- Housing of a hard drive's SATA plug (SFF-8323), for live swapping.
- Datum: plug centre (x), tongue roots (y, toward the backplane), tongues' mid-plane (z, toward the board).
- Tongues: 20.57 and 10.41 wide, 33.39 overall, 1.23 thick; 22 flat contacts of 0.84 by 0.2, pitch 1.27. For live swapping 11 of them reach y 4.5, the others y 4.0.
- Two guide posts enter beside the tongues, within 42.73 overall, 7 deep. Cable latches catch behind the tongues.
- Board: z 1.4 to 2.6, edge at y −2.5, open bay from x −21.7 to 58.2, its corners rounded by 2.6; beside the bay the board reaches y 2.9. Holes of 1.4 at x −22.4 and 58.9, y −3.5; holes of 1.1 for soldered pins at x −20.5 and 57.1, y −10.7.
- M2 screws into the casting: x −20.5 and 57.1, y −6.9, seats at z −0.2.
- Limit: y 5.2.
- Plugging: 50 N. Soldering: 250 °C.
- 3,000,000 a year.

Soldering at 250 °C rules out most plastics; PPS with 40% glass stands it and stays stiff in thin tongues. The housing is moulded round the 22 contacts and two solder pins, which fixes their pitch without later assembly. A side core forms the mouth.

Plugging force should not reach the solder joints. So an ear at each end, 1.6 thick, lies between casting and board under an M2 screw. The nearer ear takes about 37 N, through a wall 1.0 thick that a plugging test must prove. Pegs of 1.2 place the housing in the board, with 0.2 of play in their holes, provided that the solder pins of 1.0 have more. In holes of 1.1 the pins have only 0.1, which moulding and drilling can use up over the 77.6 mm between them, so that the pins may not enter. The board's designer is therefore asked for pin holes of 1.3 instead of 1.1, which give 0.3.

The guide pockets have floors, and funnels that widen by 1.5 a side. Tongue tips are chamfered by 0.3. Behind the tongues a wall with two windows holds a cable's latch.

The far screw is 57 mm from the plug's centre, so a long block fills the bay up to it. Four cores leave webs of about 1.3 between them, which limits sinking and warping. The core at the far end is 6.4 wide, where the others are 7.6: at 7.6 it would run 0.4 past the thick top and leave a skin of only 0.2 there, which may not fill. The end wall is thus 3.2 thick and may sink a little, but nothing rests on its outer face.

The model, in CadQuery:

```python
"""Connector, drawn in the drive's frame (origin at mid-width and mid-length, on the cover). The last line moves it to the plug's datum."""

import cadquery as cq

LENGTH = 147
HEIGHT = 26
END = LENGTH / 2
M2_CLEAR = 2.2
BOARD_Z, BOARD_T = 23.9, 1.2
BOARD_TOP = BOARD_Z + BOARD_T
BAY_LEFT, BAY_RIGHT, BAY_R, HORN_Y = -42.4, 37.5, 2.6, 71.2
PLUG_SCREWS = [(-41.2, 61.4), (36.4, 61.4)]
SOLDER_PINS, PEGS = [(x, 57.6) for x, _ in PLUG_SCREWS], [(-43.1, 64.8), (38.2, 64.8)]
PLUG_X, PLUG_Z, PITCH, TONGUE_T, TONGUE_Y, KEY_W, KEY_H = -20.68, HEIGHT - 3.5, 1.27, 1.23, (68.3, 73.2), 1.15, 2.4
PLUG_SPAN, POWER_W, DATA_W, GUIDE_SPAN = 33.39, 20.57, 10.41, 42.73
PINS = [*(f"P{15 - i}" for i in range(15)), *[None] * 4, *(f"S{7 - i}" for i in range(7))]
CONTACT_X = {pin: PLUG_X + (i - 12.5) * PITCH for i, pin in enumerate(PINS) if pin}
LONG_PINS = ["P13", "P12", "P10", "P7", "P6", "P5", "P4", "P3", "S7", "S4", "S1"]
CONTACT_W, CONTACT_T, CONTACT_R, LONG_TIP, SHORT_TIP, JOG_Y, TAIL_Y = 0.84, 0.2, 0.4, 72.8, 72.3, 65.2, 62.6
PLUG_AT, CONTACT_Z = (PLUG_X, TONGUE_Y[0], PLUG_Z), PLUG_Z + TONGUE_T / 2 - CONTACT_T
PLUG_BACK, PLUG_LOW, EAR_Z, PLUG_ENDS, PLUG_BLOCKS = 66, 20.4, 22.3, (-44.7, 39.8), (-39.1, -1.8)
EAR_EDGES, PLUG_PANEL_END = (-38.2, 33.4), 31
LATCH_WALL_Y, LATCH_WALL_Z, PLUG_BAY_END = 72.1, (PLUG_Z - 3.7, PLUG_Z - 2.6), 3.2
GUIDE_FLOOR, GUIDE_END, GUIDE_LEAD, TIP_LEAD, LATCH_LAND = PLUG_Z - 1.3, TONGUE_Y[0] - 2, 1.5, 0.3, 1.2
PLUG_CORES = [(PLUG_BAY_END + 0.6 + 8.8 * i, width) for i, width in enumerate((7.6, 7.6, 7.6, 6.4))]  # the last ends under the thick top


def between(x0, x1, y0, y1, radius=0.2):
    return (
        cq.Sketch()
        .push([((x0 + x1) / 2, (y0 + y1) / 2)])
        .rect(x1 - x0, y1 - y0)
        .reset()
        .vertices()
        .fillet(radius)
    )


def pad(outline, root, tip, draft=0):
    """An outline drawn from the level of its root to that of its tip, with draft."""
    return cq.Workplane(origin=(0, 0, root)).placeSketch(outline).extrude(tip - root, taper=draft)


def strip(path, width, thickness, radius):
    """A strip that is bent along a middle line of (y, z) points."""
    line = cq.Wire.makePolygon([cq.Vector(0, y, z) for y, z in path]).fillet(radius + thickness / 2)
    return cq.Workplane("XZ", origin=(0, *path[0])).rect(width, thickness).sweep(line)


def contact_path(tip):
    """From the tip, along the tongue, and up to the solder tail."""
    middle, rise = CONTACT_T / 2, BOARD_Z - CONTACT_T - CONTACT_Z
    return [(y, middle + z) for y, z in ((tip, 0), (JOG_Y, 0), (JOG_Y - rise, rise), (TAIL_Y, rise))]


def make_long_contact():
    return strip(contact_path(LONG_TIP), CONTACT_W, CONTACT_T, CONTACT_R)


def make_short_contact():
    return strip(contact_path(SHORT_TIP), CONTACT_W, CONTACT_T, CONTACT_R)


def make_solder_pin():
    return cq.Workplane().circle(0.5).extrude(BOARD_TOP - EAR_Z).faces(">Z").edges().fillet(0.2)


def plug_inserts():
    """Contacts and solder pins as they lie in the connector."""
    long, short, peg = make_long_contact(), make_short_contact(), make_solder_pin()
    contacts = [(long if pin in LONG_PINS else short).translate((x, 0, CONTACT_Z)) for pin, x in CONTACT_X.items()]
    return contacts + [peg.translate((x, y, EAR_Z)) for x, y in SOLDER_PINS]


def plug_mouth():
    """The room for the receptacle over the latch wall, and the two funnelled pockets for a backplane's guide posts."""
    root, front, height = TONGUE_Y[0], END - 0.1, BOARD_Z - GUIDE_FLOOR
    under, over = 1.1, 0.5
    wide, high = GUIDE_SPAN + 2 * GUIDE_LEAD, height + under + over
    funnel = (
        cq.Workplane("XZ", origin=(PLUG_X, front - GUIDE_LEAD, GUIDE_FLOOR))
        .rect(GUIDE_SPAN, height, centered=(True, False))
        .workplane(offset=-GUIDE_LEAD)
        .center(0, -under)
        .rect(wide, high, centered=(True, False))
        .loft()
    )
    outside = cq.Workplane(origin=(PLUG_X, front, GUIDE_FLOOR - under)).box(wide, END, high, centered=(True, False, False))
    guides = cq.Workplane(origin=(PLUG_X, GUIDE_END, GUIDE_FLOOR))
    pockets = guides.box(GUIDE_SPAN, front - GUIDE_END, height, centered=(True, False, False))
    middle = guides.box(PLUG_SPAN + 1, root - GUIDE_END, height, centered=(True, False, False))
    room = cq.Workplane(origin=(PLUG_BLOCKS[0], root, LATCH_WALL_Z[1])).box(
        PLUG_BLOCKS[1] - PLUG_BLOCKS[0], END, BOARD_Z - LATCH_WALL_Z[1], centered=False
    )
    return funnel.union(outside).union(pockets).cut(middle).union(room)


def tongue(x0, x1, key_x):
    root, tip = TONGUE_Y
    bottom = PLUG_Z - TONGUE_T / 2
    key = cq.Workplane(origin=(key_x, root, bottom)).box(KEY_W, tip - root, KEY_H, centered=False)
    return (
        cq.Workplane(origin=(x0, root, bottom))
        .box(x1 - x0, tip - root, TONGUE_T, centered=False)
        .union(key)
        .faces(">Y")
        .edges()
        .chamfer(TIP_LEAD)
    )


def connector_housing():
    root, (left, right), front = TONGUE_Y[0], (BAY_LEFT + 0.2, BAY_RIGHT - 0.2), END - 0.1
    power, data = PLUG_X - PLUG_SPAN / 2, PLUG_X + PLUG_SPAN / 2
    tongues = [(power, power + POWER_W, power + POWER_W - KEY_W), (data - DATA_W, data, data - DATA_W)]
    top = (
        pad(between(left, right, PLUG_BACK, front + 5, BAY_R), BOARD_Z, BOARD_TOP)
        .cut(pad(between(*PLUG_BLOCKS, root, front + 6), BOARD_Z, BOARD_TOP))
        .cut(pad(between(-END, END, front, front + 6), BOARD_Z, BOARD_TOP))
    )
    bay = pad(between(PLUG_ENDS[0], PLUG_BAY_END, PLUG_BACK, front), LATCH_WALL_Z[0], BOARD_Z)
    for xs in ((PLUG_ENDS[0], power - 0.1), (data + 0.1, PLUG_BAY_END)):
        bay = bay.union(pad(between(*xs, GUIDE_END - 1, root), LATCH_WALL_Z[0], BOARD_Z))
    bay = bay.cut(pad(between(*PLUG_BLOCKS, LATCH_WALL_Y, front + 6), LATCH_WALL_Z[0], BOARD_Z))

    p = (
        pad(between(PLUG_BLOCKS[1] + 1, PLUG_ENDS[1], PLUG_BACK, front), PLUG_LOW, BOARD_Z)
        .union(bay)
        .union(top)
        .union(pad(between(PLUG_ENDS[0], left + 1, HORN_Y + 0.2, front), BOARD_Z, BOARD_TOP - 0.2))
    )
    # ears under the board, and pegs through it
    for x0, x1 in map(sorted, zip(PLUG_ENDS, EAR_EDGES)):
        p = p.union(pad(between(x0, x1, SOLDER_PINS[0][1] - 1.8, PLUG_BACK + 1, 0.6), EAR_Z, BOARD_Z))
    p = p.union(cq.Workplane(origin=(0, 0, BOARD_Z)).pushPoints(PEGS).circle(0.6).extrude(BOARD_T))
    p = p.cut(cq.Workplane().pushPoints(PLUG_SCREWS).circle(M2_CLEAR / 2).extrude(HEIGHT))
    # the mouth, a shallow panel on top, and the tongues
    p = p.cut(plug_mouth())
    p = p.cut(pad(between(PLUG_BLOCKS[1] - 1, PLUG_PANEL_END, root, END), BOARD_TOP, BOARD_TOP - 0.1))
    for xs in tongues:
        p = p.union(tongue(*xs))
    # a window behind each tongue, in which a cable's latch catches
    for x0, x1, _ in tongues:
        p = p.cut(pad(between(x0 + 0.6, x1 - 0.6, root + 0.1, LATCH_WALL_Y - LATCH_LAND), *LATCH_WALL_Z))
    # cores in the long block
    for x, width in PLUG_CORES:
        p = p.cut(pad(between(x, x + width, PLUG_BACK + 1.3, front - 1.3, 0.8), PLUG_LOW, BOARD_Z - 0.2, 2))
    return p


p = connector_housing()
for insert in plug_inserts():
    p = p.cut(insert)

result = p.translate(cq.Vector(*PLUG_AT) * -1)
```
